Each of five microswitches in a damper actuator is worked by a cam that the fitter sets by hand, by finger or screwdriver. The cam turns on a 14 mm hub between two rings of 14 mm outer radius, set 3 mm apart, which a spring presses against it with 50 N. It has to slip at about 0.25 Nm. The switch's roller, 2.2 mm in radius, moves between 15.5 and 18.5 mm from the hub's axis and trips halfway. The switch case stands 24 mm from the axis. Over 135 degrees of shaft travel the switch may change only once, in either sense. The upper ring carries an angle scale on its rim, opposite the roller. With 20,000 actuators a year, 100,000 cams are needed.

One shape for all five positions saves four moulds and any mix-up at assembly. The lobe spans 150 degrees and the low part 170. Both exceed the 135 of travel, so the same cam can press its switch above the set angle or below it.

The radii follow the roller: 15.5 low and 18.5 high, joined by 20 degree ramps. On the lobe the roller still clears the switch case by 24 - 18.5 - 4.4 = 1.1 mm.

Acetal slips evenly under the spring and wears little under the roller. It slips at 0.25 / 0.0185 = 13.5 N on the lobe, which a finger can give. Four notches, 1.4 mm wide, take a screwdriver where a finger can't reach.

Two arrowheads stand 1.6 mm above the face, just outside the ring's rim. Each lies opposite the point where its ramp trips the switch, so the arrow on the scale reads the true switching angle.

The part in CadQuery (millimetres):

```python
"""Cam. The lobe runs anticlockwise from +x. An arrowhead stands opposite the point on each ramp at which the switch trips; the one that lies on the scale reads the switching angle."""

from math import acos, atan2, cos, degrees, radians, sin
import cadquery as cq

DRUM_D = 14
CAM_PLAY = 0.15
CAM_T = 3
CAM_BASE = 15.5
CAM_LOBE = 18.5
LOBE_SPAN = 150
LOBE_RAMP = 20
NOTCH, NOTCH_STEP = (1.4, 0.9), 30  # width and depth of the notches by which a screwdriver turns a cam
SCALE_R = 14
ROLLER_R = 2.2


def polar(radius, angle, start=(0, 0)):
    return start[0] + radius * cos(radians(angle)), start[1] + radius * sin(radians(angle))


def ramp_lead(radius):
    """How many degrees ahead of the lobe the ramp lifts the roller as a cam of that radius would."""
    foot = polar(CAM_BASE, -LOBE_RAMP)
    normal = atan2(CAM_LOBE - foot[0], -foot[1])
    return degrees(normal - acos((CAM_LOBE * cos(normal) + ROLLER_R) / (radius + ROLLER_R)))


CAM_TRIP = (CAM_BASE + CAM_LOBE) / 2  # a switch changes over halfway up the ramp, 1.5 from either end of its travel

lead = ramp_lead(CAM_TRIP)
cam = (
    cq.Workplane("XY")
    .moveTo(*polar(CAM_LOBE, 0))
    .threePointArc(polar(CAM_LOBE, LOBE_SPAN / 2), polar(CAM_LOBE, LOBE_SPAN))
    .lineTo(*polar(CAM_BASE, LOBE_SPAN + LOBE_RAMP))
    .threePointArc(polar(CAM_BASE, LOBE_SPAN / 2 + 180), polar(CAM_BASE, -LOBE_RAMP))
    .close()
    .moveTo(0, 0)
    .circle((DRUM_D + CAM_PLAY) / 2)
    .extrude(CAM_T)
)
notches = (
    cq.Workplane("XY", origin=(0, 0, CAM_T))
    .polarArray(CAM_LOBE, NOTCH_STEP, NOTCH_STEP, LOBE_SPAN // NOTCH_STEP - 1, fill=False)
    .rect(2 * (CAM_LOBE - CAM_BASE), NOTCH[0])
    .extrude(-NOTCH[1])
)
cam = cam.cut(notches)
for angle in (180 - lead, 180 + LOBE_SPAN + lead):
    arrowhead = (
        cq.Workplane(cq.Plane(polar(SCALE_R + 0.2, angle) + (CAM_T,), polar(1, angle + 90) + (0,), polar(1, angle) + (0,)))
        .polyline([(-1.4, 0), (1.4, 0), (0.3, 1.6), (-0.3, 1.6)])
        .close()
        .extrude(1.2)
    )
    cam = cam.union(arrowhead)

result = cam
```
